On top of a post, this piece holds a sliding quill that pulls a patient's foot. Datum: the quill's axis above the post's axis; x away from the patient, z up.
- Quill: 20 mm, slides along x and must not turn. Its key slot faces +y; an M8 dog-point screw at x = 0 enters it.
- Spindle tube: 28 mm outside, 21 mm bore, coming from +x. It pushes toward the patient with the full traction and must not work loose.
- Post: 20 mm, its top at z = -16. A 5 mm cross pin along y passes through it at z = -26.
- Traction 600 N along the quill. The leg adds 180 N downward, up to 400 mm from the post.
- Wet cleaning. Build rate: 100 a year.

Two bores cross here at a right angle, and both carry bending. The leg's weight puts 72 N m on the quill. Its 34 mm of bearing length takes that at about 19 MPa. In the post's socket the traction adds 600 N x 26 mm, which makes 88 N m on a depth of 20 mm, or some 66 MPa. A block of 6061 stands both, and milling it in four set-ups keeps the bores square to each other.

The bores for quill and post are 20.25 mm, and about 6 mm of metal stays between the post's top and the quill. The block is 36 mm wide, so 8 mm remains on either side of the post.

The tube sits in a seat 22 mm deep and pushes against a shoulder, at about 2 MPa. An M5 set screw only keeps it there. The M8 key screw's thread comes in from the +y side, and the cross pin's 5 mm hole runs right through the foot.

The part in build123d (millimetres):

```python
"""Quill guide."""

from build123d import *

UP = (0, 0, 1)
DOWN = (0, 0, -1)
RIGHT = (1, 0, 0)
BACK = (0, 1, 0)
LEAD_IN = 0.5
COUNTER_D = 20
COUNTER_Z = (941, 1256)
QUILL_Z, TEE_X, TEE_W, TEE_FOOT, TEE_KEY_X = 1272, (-16, 40), 36, 1236, 0
TUBE_D = 28
TUBE_X = (18, 208)
QUILL_D = 20


def at(point, way=UP, across=None):
    """A place whose z points along way."""
    return Plane(point, x_dir=across, z_dir=way).location


def front(y=0):
    """A plane for x and z; extrusions run toward -y."""
    return Plane.XZ.offset(-y)


def outline(plane, corners):
    """A polygon; a third number rounds that corner."""
    with BuildSketch(plane) as sketch:
        Polygon(*[c[:2] for c in corners], align=None)
        for u, v, r in (c for c in corners if len(c) > 2 and c[2]):
            fillet(sketch.vertices().sort_by_distance((u, v, 0))[0], r)
    return sketch.sketch


def sink(places, out, steps):
    """Holes of (diameter, depth) steps, sunk at the places into a face that looks toward out."""
    corners = [(0, 0, 0), *[(d / 2, 0, -depth) for d, depth in steps]] + ([(0, 0, -steps[-1][1])] if steps[-1][0] else [])
    cutter = Solid.revolve(Face(Wire.make_polygon(corners)), 360, Axis.Z)
    add([at(p, out) * cutter for p in places], mode=Mode.SUBTRACT)


def hole(places, out, d, depth, lead=0):
    sink(places, out, ([(d + 2 * lead, 0), (d, lead)] if lead else [(d, 0)]) + [(d, depth)])


half, foot = TEE_W / 2, TEE_FOOT - QUILL_Z
with BuildPart() as part:
    extrude(outline(front(half), [(TEE_X[0], foot, 3), (TEE_X[1] - 8, foot, 3), (TEE_X[1], -half, 3), (TEE_X[1], half + 1, 3), (TEE_X[0], half + 1, 3)]), TEE_W)
    sink([(TEE_X[1], 0, 0)], RIGHT, [(TUBE_D + 1.2, 0), (TUBE_D + 0.2, LEAD_IN), (TUBE_D + 0.2, TEE_X[1] - TUBE_X[0]), (QUILL_D + 0.25, TEE_X[1] - TUBE_X[0]), (QUILL_D + 0.25, TEE_X[1] - TEE_X[0])])
    hole([(0, 0, foot)], DOWN, COUNTER_D + 0.25, COUNTER_Z[1] - TEE_FOOT, LEAD_IN)
    hole([(0, half, COUNTER_Z[1] - 10 - QUILL_Z)], BACK, 5, TEE_W)
    hole([(TEE_KEY_X, half, 0)], BACK, 8, half)
    hole([(TUBE_X[0] + 11, half, 0)], BACK, 5, half)

result = part.part
```
